This is the work surface of a desktop CNC mill for boards, wood, plastic and soft metal. It travels fore and aft between two end plates that ride on guide rods.

- Work is held by strap clamps with M5 hammer-head bolts made for 6 mm T-slots. The head is 5.8 x 10 x 3 mm, with the lower edges of its two ends bevelled 1.7 mm, and must drop in from above anywhere.
- An end plate closes the front and another the rear. Each has four 5.5 mm holes, 10 mm below the work surface, at 18.5 and 55.5 mm either side of the middle.
- Frame rails stand 80 mm either side of the middle.
- Ball bushes lie underneath, their tops 23 mm below the work surface.
- The base is 200 mm long inside. End plates and bush flanges use 32 mm of it, and at least 75 mm of travel must remain.
- Loads: 50 N down, 100 N horizontally.
- Quantity: 1,500 a year.

Every millimetre of depth fore and aft costs a millimetre of travel, and 200 − 32 − 75 leaves at most 93 mm. Four 20 mm cells make 80 mm, which gives 88 mm of travel. A fifth cell would leave only 68 mm.

I use an extruded slotted profile in 6063-T6, 80 x 20 mm, sawn 150 mm long so that it runs 5 mm clear of each rail. It is tumbled and clear anodised, and needs no machining. Four slots run the full length of the top. Their mouths are 6.2 mm wide and open to 11 mm under 1.8 mm lips, so a hammer head drops in and turns to lock. A head with square corners can't turn fully, though: it measures 11.6 mm from corner to corner and jams in the 11 mm, and its underside, 8.8 mm from corner to corner, jams lower down, where the slot has narrowed to 8.1 mm. I therefore ask the clamp bolts' designer to round two opposite corners of the head to a 2.9 mm radius, the two that lead as the nut is tightened, and to enlarge the bevels under its ends from 1.7 to 2.5 mm. The head then measures 10 mm across the rounded corners and its underside 7.6 mm, so both clear and the table's slots need no change. Bolts without both changes won't lock.

The slots in the front and rear edges lie 10 mm below the top. Sliding nuts there take the end plates' screws, so those need no tapped holes either. Voids between the cells keep the walls even for extrusion and save weight. The underside stays 3 mm above the bushes.

CAD program (FreeCAD, mm):

```python
"""Table, standing on end: x runs fore and aft from the middle, y through the thickness from the middle, z along the 150 mm length from one end.
Either wide face, y = 10 or y = -10, can be the work surface."""

import math
import FreeCAD as App
import Part
from FreeCAD import Vector

M5_CORE = 4.2
CELL, CELL_CORNER = 20, 1.5
SLOT_MOUTH, SLOT_LIP, SLOT_WIDE, SLOT_DEEP = 6.2, 1.8, 11, 6.1
SLOT_STEP, PROFILE_RIB = 0.5, 1.6
TABLE_WIDTH = 150
TABLE_CELLS = 4


def cores(cells):
    return [Vector((k - (cells - 1) / 2) * CELL, 0, 0) for k in range(cells)]


def prism(points, length):
    outline = Part.makePolygon([Vector(x, y, 0) for x, y in points + points[:1]])
    return Part.Face(outline).extrude(Vector(0, 0, length))


def profile(cells, length):
    face, floor, rib = CELL / 2, CELL / 2 - SLOT_DEEP, PROFILE_RIB / math.sqrt(2)
    mouth, wide = SLOT_MOUTH / 2, SLOT_WIDE / 2
    slot = [(mouth + SLOT_STEP, face), (mouth + SLOT_STEP, face - SLOT_STEP), (mouth, face - SLOT_STEP), (mouth, face - SLOT_LIP),
            (wide, face - SLOT_LIP), (wide, wide + rib), (floor - rib, floor)]
    slot += [(-x, y) for x, y in reversed(slot)]
    void = [(face - wide - SLOT_LIP, face - SLOT_LIP), (face - wide - SLOT_LIP, wide + SLOT_LIP - rib), (SLOT_DEEP, floor - rib)]
    void += [(x, -y) for x, y in reversed(void)]
    void += [(-x, y) for x, y in reversed(void)]
    centres = cores(cells)

    body = Part.makeBox(cells * CELL, CELL, length, Vector(-cells * CELL / 2, -CELL / 2, 0))
    body = body.makeFillet(CELL_CORNER, [e for e in body.Edges if e.BoundBox.ZLength > length / 2])

    slot_tool = prism(slot, length)
    places = [(c, turn) for c in centres for turn in (0, 180)] + [(centres[0], 90), (centres[-1], -90)]
    tools = [slot_tool.rotated(Vector(0, 0, 0), Vector(0, 0, 1), turn).translated(c) for c, turn in places]

    void_tool = prism(void, length)
    tools += [void_tool.translated(c) for c in cores(cells - 1)]

    tools += [Part.makeCylinder(M5_CORE / 2, length, c) for c in centres]
    return body.cut(tools)


table = profile(TABLE_CELLS, TABLE_WIDTH)

result = table
Part.show(result)
```
